A robot's tool shaft slides 200 mm up and down, and a part near each end limits it. Both ends use the same part.

Given, in mm:
- Shaft: hardened, 20 h7, not to be drilled or marked.
- At the top the part ends level with the shaft. A circlip sits there, its lower face 2.8 below the shaft's end and its lugs 27 across; it should back the part up against an upward push.
- Rubber rings, 34 outside and 22 inside, meet the part's flat inner face.
- The upper one sinks into a hole 43.5 across in the cover.
- Push: up to 1,000 N along the shaft.
- The lower one hangs over the work and is wiped with cleaner, so no coating that can flake.
- It is set by hand at assembly, with one key.

Yearly: 800.

A split clamp ring grips a hard shaft without marking it, and can be set anywhere along it. It is turned from stainless 303, which needs no coating and cuts easily.

The outside is 41 mm, which passes the 43.5 hole with 1.25 all round and covers the rubber ring fully. The height is 12. One 1.5 mm slit cuts through the wall on one side only, and the uncut side acts as the hinge. An M4 screw crosses the slit 15 mm from the axis, leaving 2.75 mm of wall to the bore. A notch sinks its head.

One end has a recess, 29 across and 2.8 deep, for the circlip. The screw sits low, at 5 mm, so that its notch ends 0.2 mm below the recess. At the top the circlip takes the 1,000 N. At the bottom the recess faces down and is unused, and only friction holds. That grip is the weak spot, and is to be tested at 1,000 N.

The part in CadQuery (millimetres):

```python
"""Stop collar."""

import cadquery as cq

LEAD_IN = 0.5
CLEAR = {3: 3.4, 4: 4.5, 5: 5.5, 10: 11}
COUNTERBORE = {3: 6, 4: 8, 5: 10, 10: 17}
SHAFT_D = 20
COLLAR_D = 41
COLLAR_H = 12
COLLAR_SLIT = 1.5
COLLAR_SCREW = (15, 5)
COLLAR_SEAT = 4.5
TOP_END = 2.8
COLLAR_RECESS = 29

outer_r, bore_r, recess_r = COLLAR_D / 2, SHAFT_D / 2, COLLAR_RECESS / 2
recess_z = COLLAR_H - TOP_END

# half section, as (radius, z), to revolve
COLLAR_TURNED = [
    (outer_r - LEAD_IN, 0),
    (outer_r, LEAD_IN),
    (outer_r, COLLAR_H - LEAD_IN),
    (outer_r - LEAD_IN, COLLAR_H),
    (recess_r + LEAD_IN, COLLAR_H),
    (recess_r, COLLAR_H - LEAD_IN),
    (recess_r, recess_z),
    (bore_r + LEAD_IN, recess_z),
    (bore_r, recess_z - LEAD_IN),
    (bore_r, LEAD_IN),
    (bore_r + LEAD_IN, 0),
]

collar = cq.Workplane("XZ").polyline(COLLAR_TURNED).close().revolve(360, (0, 0, 0), (0, 1, 0))

slit = cq.Workplane("XY").box(COLLAR_D, COLLAR_SLIT, COLLAR_H, centered=(False, True, False))

# notch for the screw's head
notch = (
    cq.Workplane("XZ")
    .workplane(offset=COLLAR_SEAT)
    .center(COLLAR_D / 2, COLLAR_SCREW[1])
    .slot2D(2 * (COLLAR_D / 2 - COLLAR_SCREW[0]) + COUNTERBORE[4], COUNTERBORE[4])
    .extrude(COLLAR_D / 2)
)

screw = cq.Workplane("XZ").center(*COLLAR_SCREW)
clearance = screw.circle(CLEAR[4] / 2).extrude(COLLAR_SEAT)
thread = screw.circle(4 / 2).extrude(-COLLAR_D / 2)

result = collar.cut(slit).cut(notch).cut(clearance).cut(thread)
```
